A hollow bracket leads a robot's cable harness from its column up over its main axis, and its open back needs a removable cover. With x forward from that axis and z up from the table, the back stands upright at x = -187 from z = 337, turns at z = 547 with a 52 mm radius, and then slopes up at 30° from horizontal to x = -31; it is about 76 mm wide, and flares from z = 394 down to 120 mm at z = 357. M4 threads wait at y = ±54, z = 352 in the upright and at x = -37, y = ±22 in the slope, a separate lid's gasket meets the cover's lower edge near z = 340, and the harness needs 5 mm more depth between z = 390 and 435 and along the middle of the slope. The cover bears only light suction in a clean room, and 1,500 are made a year.

A bent, flared shell with local bulges would take several operations in sheet metal. At 1,500 a year a mould pays, so the cover is injection moulded in white ABS and needs no paint.

Its 2.5 mm wall follows the bracket's back round the knee. The sides stay 0.3 mm inside the bracket's outline, so no edge stands proud. The lower edge lies at z = 340, where the lid's gasket meets it.

Two blisters give the harness its extra depth. The lower one is 5.5 mm deep inside, and the one on the slope about the same. Making the whole cover deeper would add bulk where the harness does not need it.

The mould opens along x. It forms the two 4.5 mm holes in the upright directly. The two in the slope lie across that direction, so they are drilled in a jig, which saves a slide in the mould.

CAD program (build123d, mm):

```python
"""Bracket cover."""

import math
from build123d import *

CLEAR = {3: 3.4, 4: 4.5, 5: 5.5, 6: 6.6, 8: 9, 10: 11}
BRACKET_BACK = -187
BRACKET_HALF = 38
BRACKET_FLARE = 60
BRACKET_FLARE_Z = (357, 394)
BRACKET_KNEE, BRACKET_KNEE_R, BRACKET_RISE, BRACKET_TAPER = 547, 52, 30, math.tan(math.radians(1.5))
NECK_TAPER, SLOPE_TAPER = math.tan(math.radians(3)), math.tan(math.radians(2.4))  # the sides draw in from the back, and meet in a crease at the knee
LID_TO = (BRACKET_BACK, 337)
LID_SCREW_Y = 54
COVER_T, COVER_FOOT, COVER_SCREW_Z, COVER_SCREW_X, COVER_SCREW_Y = 2.5, 339.8, 352, -37, 22


def four(x, y):
    return [(x, y), (-x, y), (-x, -y), (x, -y)]


def both_sides(half):
    """An outline from its half at +y."""
    return [*half, *((p[0], -p[1], *p[2:]) for p in reversed(half) if p[1])]


def corner_arc(before, corner, after, r):
    """Start, middle and end of the arc that rounds a corner."""
    u, v = (before - corner).normalized(), (after - corner).normalized()
    half = math.radians(u.get_angle(v)) / 2
    return corner + u * (r / math.tan(half)), corner + (u + v).normalized() * (r / math.sin(half) - r), corner + v * (r / math.tan(half))


def outline(points):
    """A face through corners (x, y) or (x, y, radius)."""
    spots = [Vector(p[0], p[1]) for p in points]
    turns = [corner_arc(spots[k - 1], spots[k], spots[(k + 1) % len(spots)], p[2]) if len(p) > 2 and p[2] else (spots[k],) for k, p in enumerate(points)]
    edges = []
    for turn, following in zip(turns, turns[1:] + turns[:1]):
        if len(turn) == 3:
            edges.append(Edge.make_three_point_arc(*turn))
        if (turn[-1] - following[0]).length > 1e-6:
            edges.append(Edge.make_line(turn[-1], following[0]))
    return Face(Wire(edges))


def rectangle(length, width, r=0, x=0, y=0):
    return outline([(x + a, y + b, r) for a, b in four(length / 2, width / 2)])


def level(z, face):
    return Pos(0, 0, z) * face


def prism(face, z0, z1, on=Plane.XY, mode=Mode.ADD):
    extrude(on.location * level(z0, face), z1 - z0, dir=on.z_dir, mode=mode)


def rod(d, z0, z1, at=((0, 0),), on=Plane.XY, mode=Mode.ADD):
    with Locations(*[on.location * Pos(x, y, (z0 + z1) / 2) for x, y in at]):
        Cylinder(d / 2, abs(z1 - z0), mode=mode)


def hole(d, z0, z1, at=((0, 0),), on=Plane.XY):
    rod(d, z0, z1, at, on, Mode.SUBTRACT)


SIDE = Plane.XZ  # x along, y up, z toward the viewer
ACROSS = Plane.YZ  # x across, y up, z forward


def window(width, z0, z1, r, grow=0):
    return rectangle(width + 2 * grow, z1 - z0 + 2 * grow, r + grow, y=(z0 + z1) / 2)


def on_slope(x, lift=0):
    """The point of the bracket's sloping back at x, or that far above it."""
    rise = math.radians(BRACKET_RISE)
    return x - lift * math.sin(rise), BRACKET_KNEE + (x - BRACKET_BACK) * math.tan(rise) + lift * math.cos(rise)


def bracket_back(lift=0):
    knee = BRACKET_KNEE + lift * math.tan(math.radians(45 - BRACKET_RISE / 2))
    return [(BRACKET_BACK - lift, LID_TO[1]), (BRACKET_BACK - lift, knee, BRACKET_KNEE_R + lift), on_slope(-31, lift)]


def bracket_width(neck, flare, foot=260, toe=0):
    """What lies between the bracket's sides, which taper away from its upright and its sloping back."""
    def section(x):
        less, waist = (x - BRACKET_BACK) * BRACKET_TAPER, neck - (x - BRACKET_BACK) * NECK_TAPER
        half = [(flare - less, foot + less, toe), (flare - less, BRACKET_FLARE_Z[0] - less, 8), (waist, BRACKET_FLARE_Z[1] - less, 20), (waist, 660)]
        return ACROSS.offset(x).location * outline([*half, *((-p[0], *p[1:]) for p in reversed(half))])
    with BuildPart() as width:
        loft([section(-200), section(40)], ruled=True)
        slope = Plane((BRACKET_BACK, 0, BRACKET_KNEE), (0, 1, 0), (math.cos(math.radians(BRACKET_RISE)), 0, math.sin(math.radians(BRACKET_RISE))))
        prism(outline([(s * (neck + up * SLOPE_TAPER), up) for s, up in ((1, -100), (1, 20), (-1, 20), (-1, -100))]), -30, 280, slope)
    return width.part


def slope_plane(lift=0):
    x, z = on_slope(COVER_SCREW_X, lift)
    return Plane(Location((x, 0, z), (0, -BRACKET_RISE, 0)))


COVER_TOP_SCREWS = [(0, COVER_SCREW_Y), (0, -COVER_SCREW_Y)]
COVER_LOW_SCREWS = [(LID_SCREW_Y, COVER_SCREW_Z), (-LID_SCREW_Y, COVER_SCREW_Z)]


def cover_blisters(wall=0):
    """Two blisters give the harness its extra depth; with a wall, the room in them."""
    with BuildPart() as blisters:
        x0, z0 = on_slope(-56 - 0.2 * wall, COVER_T - wall)
        prism(outline([(x0 + 14, z0 + 0.5), (-69 + 0.3 * wall, z0 - 0.5, 4), (-111 + 0.75 * wall, 600.2 - 0.7 * wall, 6), on_slope(-116 + wall, -6)]), -40, 40, SIDE)
        prism(outline(both_sides([(-125, 21 - wall), (-35, 27 - wall)])), 560, 640, mode=Mode.INTERSECT)
        loft([ACROSS.offset(x + wall).location * window(56, 378, 447, 10, grow - 0.4 * wall) for x, grow in ((BRACKET_BACK - 1.5, 1), (BRACKET_BACK - 8, -8))], ruled=True)
    return blisters.part


def cover_side(lift):
    """All that lies before the bracket's back, lifted."""
    low, knee, high = bracket_back(lift)
    return outline([(low[0], 200), knee, on_slope(60, lift), (80, 200)])


def cover_shell():
    """The cover as it leaves the mould."""
    with BuildPart() as cover:
        prism(cover_side(COVER_T), -70, 70, SIDE)
        add(cover_blisters())
        prism(cover_side(0), -70, 70, SIDE, Mode.SUBTRACT)
        add(cover_blisters(COVER_T), mode=Mode.SUBTRACT)
        add(bracket_width(BRACKET_HALF - 0.3, BRACKET_FLARE - 0.3), mode=Mode.INTERSECT)
        prism(outline([(-200, COVER_FOOT), (-32, COVER_FOOT + 3.5), (-32, 650), (-200, 650)]), -70, 70, SIDE, Mode.INTERSECT)
        hole(CLEAR[4], BRACKET_BACK - 5, BRACKET_BACK, COVER_LOW_SCREWS, ACROSS)
    return cover.part


with BuildPart() as cover:
    add(cover_shell())
    hole(CLEAR[4], 0, 5, COVER_TOP_SCREWS, slope_plane())

result = cover.part
```
